When the screwed cap of the drone's memory-card port comes off on a wet deck, drops must not run into the card reader. I need a second closure under that cap, one that users pull out and push back with wet fingers.

It sits in a round neck; take the neck's rim as zero. The bore is 19 mm wide, opens to 19.8 mm at the rim and goes 8.5 mm down. The reader's face lies 7 mm down, and the 11 mm wide card stands up from it to 2 mm below the rim. Outside, the rim is 24.6 mm across. The closed cap leaves a space 26.6 mm wide and 2.2 mm high above it. The cap keeps out the sea, so there is no water pressure here, only splashes, salt and sun. We need 1,500 a year.

It must seal by its own spring and survive rough handling, so it is one piece of moulded silicone.

A lip 19.2 mm across presses 0.1 mm a side into the 19 mm bore. Above the lip the neck of the plug is only 18.7 mm, so just the lip drags when it is pulled. A cone under the lip leads it in.

The card stands where a solid stopper would be, so the plug is hollow, about 15 mm wide. The hollow's roof is 2.3 mm above the card's end, and the skirt stops 3 mm short of the reader.

The head is 24 mm across and 2 mm thick, which leaves 0.2 mm under the closed cap. Its underside rises 0.9 mm toward the edge, so a fingernail gets between head and rim.

CAD program (CadQuery, mm):

```python
"""Card plug."""

import cadquery as cq

# hollow over the card, which stands 5 out of its reader; two fingers take it by its head
plug = (
    cq.Workplane("XZ")
    .polyline([(0, 0.3), (7.4, 0.3), (7.6, -4), (9, -4), (9.6, -3.2), (9.6, -2), (9.35, -1.6), (9.35, 0), (11.1, 0), (12, 0.9), (12, 1.6), (11.6, 2), (0, 2)])
    .close()
    .revolve(360, (0, 0), (0, 1))
)

result = plug
```
